A driven cross shaft in a robot's head needs a bearing well out from the head's frame, and this part holds it there. From the frame's face, which has a 134 mm bore in a round boss of 176 mm and five M8 threads on a 154 mm circle at 0°, ±60° and ±120°, the sealed bearing (68 mm outside, 15 wide) must lie between 170 and 185 mm out, and a 40 mm shaft with a 48 mm collar passes through. The bearing presses sideways with up to 2 kN as the head swings, a turning tool coupler begins 20 mm beyond the bearing, the hall has oil mist, and 40 are made a year.

Everything here is round and on one axis, so I turn it from 6061-T6 bar and bore it from both ends. It rides at the far end of a long arm, which speaks against steel.

A tube of 86 mm outside and 62 mm bore leaves a 3 mm shoulder behind the bearing and 7 mm round the collar. With 2 kN at the bearing's middle, the tube's root sees 2000 × 163.5 = 327 000 Nmm on 45 600 mm³, or 7 MPa, and the end moves about 0.03 mm. The tube is sized by the bearing.

A 14 mm flange fills the boss and takes the five screws. An 8 mm radius joins it to the tube. A spigot 6 mm long centres it in the frame, and the bearing's seat is 0.02 mm under size for a press fit. Anodising guards the metal, and the bearing's own seals keep the oil mist out of the tube.

The part in build123d (millimetres):

```python
"""Bar sleeve."""

import math
from collections import namedtuple
from build123d import *

BAR_X = 735  # wrist centre to crossbar axis
LEAD = 1  # lead-in chamfer of pilots and seats
PILOT_PLAY = 0.04  # comes off a spigot's diameter
TIGHT = 0.02  # of a bearing's outer ring in its seat
G_QUARTER = 13.16  # ISO 228 G1/4
PITCH = {3: 0.5, 4: 0.7, 5: 0.8, 6: 1, 8: 1.25, 10: 1.5, 12: 1.75, G_QUARTER: 1.337, 16: 2, 18: 1, 20: 2.5}
TAP_DRILL = {3: 2.5, 4: 3.3, 5: 4.2, 6: 5, 8: 6.8, 10: 8.5, 12: 10.2, G_QUARTER: 11.8, 16: 14, 18: 17, 20: 17.5}
CLEAR = {3: 3.4, 4: 4.5, 5: 5.5, 6: 6.6, 8: 9, 10: 11, 12: 13.5, 16: 17.5, 20: 22}
Bearing = namedtuple("Bearing", "bore od width")
BAR_BEARING = Bearing(40, 68, 15)
SPIGOT_L = 6
HEAD_HALF = 43
HEAD_R = 88
SLEEVE_D, SLEEVE_L, SLEEVE_FLANGE_T, SLEEVE_SPIGOT, SLEEVE_PCD, SLEEVE_BORE = 86, 185, 14, 134, 154, 62
Bore = namedtuple("Bore", "name plane d depth cored", defaults=(0,))
Pocket = namedtuple("Pocket", "name plane sketch depth")
Keyway = namedtuple("Keyway", "name plane key")
Groove = namedtuple("Groove", "name plane inner outer depth")  # a ring between two diameters
Holes = namedtuple("Holes", "name plane spots d depth kind", defaults=("drilled",))  # drilled, sunk, tapped, tapped through or reamed
WAYS = {"+X": (1, 0, 0), "-X": (-1, 0, 0), "+Y": (0, 1, 0), "-Y": (0, -1, 0), "+Z": (0, 0, 1), "-Z": (0, 0, -1)}
PAD_CORNER = 10


def facing(way, x=0, y=0, z=0):
    """The plane through a point whose normal points out of the metal."""
    return Plane((x, y, z), x_dir=(0, 1, 0) if "X" in way else (1, 0, 0), z_dir=WAYS[way])


def moved(plane, u=0, v=0, w=0):
    return Plane(plane.from_local_coords((u, v, w)), x_dir=plane.x_dir, z_dir=plane.z_dir)


def polar(r, angle):
    return r * math.cos(math.radians(angle)), r * math.sin(math.radians(angle))


def ring(pcd, n, half_step=True):
    return [polar(pcd / 2, (k + half_step / 2) * 360 / n) for k in range(n)]


def clear(name, plane, spots, m, depth):
    return Holes(name, plane, spots, CLEAR[m], depth)


def tapped(name, plane, spots, m, depth, through=False):
    return Holes(name, plane, spots, m, depth, "tapped through" if through else "tapped")


def level(z):
    return Plane.XY.offset(z)


def lead_of(bore):
    return LEAD if bore.d > 30 else LEAD / 2


def outline(corners, radius=0):
    """A polygon; a third number rounds that corner, and a radius all of them."""
    with BuildSketch() as sketch:
        Polygon(*(corner[:2] for corner in corners), align=None)
        if radius:
            fillet(sketch.vertices(), radius)
        for x, y, r in (corner for corner in corners if len(corner) == 3):
            fillet(sketch.vertices().sort_by_distance((x, y, 0))[0], r)
    return sketch.sketch


def turned(profile, plane=Plane.XY):
    """A solid of revolution about the plane's normal, from (radius, height) corners."""
    with BuildPart() as solid:
        with BuildSketch(Plane(plane.origin, x_dir=plane.x_dir, z_dir=-plane.y_dir)):
            add(outline(profile))
        revolve(axis=Axis(plane.origin, plane.z_dir))
    return solid.part


def rod(d, z0, z1, plane=Plane.XY):
    return Solid.make_cylinder(d / 2, z1 - z0, plane.offset(z0))


def cutters(cut):
    """What one machined feature takes away."""
    if isinstance(cut, Holes):
        places = [moved(cut.plane, *spot) for spot in cut.spots]
        solids = [rod(cut.d, -cut.depth, 0.5, place) for place in places]
        return solids + [rod(TAP_DRILL[cut.d], -cut.depth - 2 * PITCH[cut.d], 0, place) for place in places if cut.kind == "tapped"]
    if isinstance(cut, Bore):
        r, lead = cut.d / 2, lead_of(cut)
        return [turned([(0, -cut.depth), (r, -cut.depth), (r, -lead), (r + lead, 0), (0, 0)], cut.plane)]
    if isinstance(cut, Groove):
        return [turned(span((cut.inner / 2, cut.outer / 2), (-cut.depth, 0)), cut.plane)]
    if isinstance(cut, Pocket):
        return [prism(cut.sketch, cut.plane, 0, cut.depth)]
    with BuildPart() as solid:
        if isinstance(cut, Keyway):
            with BuildSketch(cut.plane.offset(-cut.key.sunk)):
                SlotOverall(cut.key.length, cut.key.w)
            extrude(amount=cut.key.h)
        else:
            with BuildSketch(cut.plane):
                RectangleRounded(*cut.size, PAD_CORNER) if isinstance(cut.size, tuple) else Circle(cut.size / 2)
                if cut.spigot:
                    Circle(cut.spigot / 2, mode=Mode.SUBTRACT)
            extrude(amount=cut.stock)
    return [solid.part]


def machine(cuts):
    """Takes the listed faces, bores, keyways and holes out of the piece that is being built."""
    if cuts:
        add([solid for cut in cuts for solid in cutters(cut)], mode=Mode.SUBTRACT)


def span(x, y):
    return [(x[0], y[0]), (x[1], y[0]), (x[1], y[1]), (x[0], y[1])]


def prism(sketch, plane, above, below=0, draft=0):
    """The sketch drawn out to both sides of a plane, with draft away from it."""
    with BuildPart() as solid:
        for amount, way in ((above, 1), (below, -1)):
            if amount:
                with BuildSketch(plane):
                    add(sketch)
                extrude(amount=way * amount, taper=draft)
    return solid.part


def seat_profile(bearing, z0, z1, through):
    """A housing's inside from z1 down to z0, with a bearing's seat at each end."""
    r, c = (bearing.od - TIGHT) / 2, LEAD / 2
    return [(r + c, z1), (r, z1 - c), (r, z1 - bearing.width), (through / 2, z1 - bearing.width), (through / 2, z0 + bearing.width), (r, z0 + bearing.width), (r, z0 + c), (r + c, z0)]


SLEEVE_SEAT = facing("-Z", BAR_X, 0, -HEAD_HALF)
SLEEVE_THREADS = tapped("sleeve screws", SLEEVE_SEAT, ring(SLEEVE_PCD, 6, False)[1:3] + ring(SLEEVE_PCD, 6, False)[4:] + [(SLEEVE_PCD / 2, 0)], 8, 20)
SLEEVE_R = (SLEEVE_SPIGOT - PILOT_PLAY) / 2
SLEEVE_PROFILE = [(SLEEVE_R - LEAD, -SPIGOT_L), (SLEEVE_R, LEAD - SPIGOT_L), (SLEEVE_R, 0), (HEAD_R, 0), (HEAD_R, SLEEVE_FLANGE_T), (SLEEVE_D / 2, SLEEVE_FLANGE_T, 8), (SLEEVE_D / 2, SLEEVE_L), *seat_profile(BAR_BEARING, 0, SLEEVE_L, SLEEVE_BORE)[:4], (SLEEVE_BORE / 2, LEAD - SPIGOT_L), (SLEEVE_BORE / 2 + LEAD, -SPIGOT_L)]
SLEEVE_CUTS = [clear("frame screws", level(SLEEVE_FLANGE_T), SLEEVE_THREADS.spots, 8, SLEEVE_FLANGE_T)]
blank = turned(SLEEVE_PROFILE)
cuts = SLEEVE_CUTS

with BuildPart() as piece:
    add(blank)
    machine(cuts)

result = piece.part
```
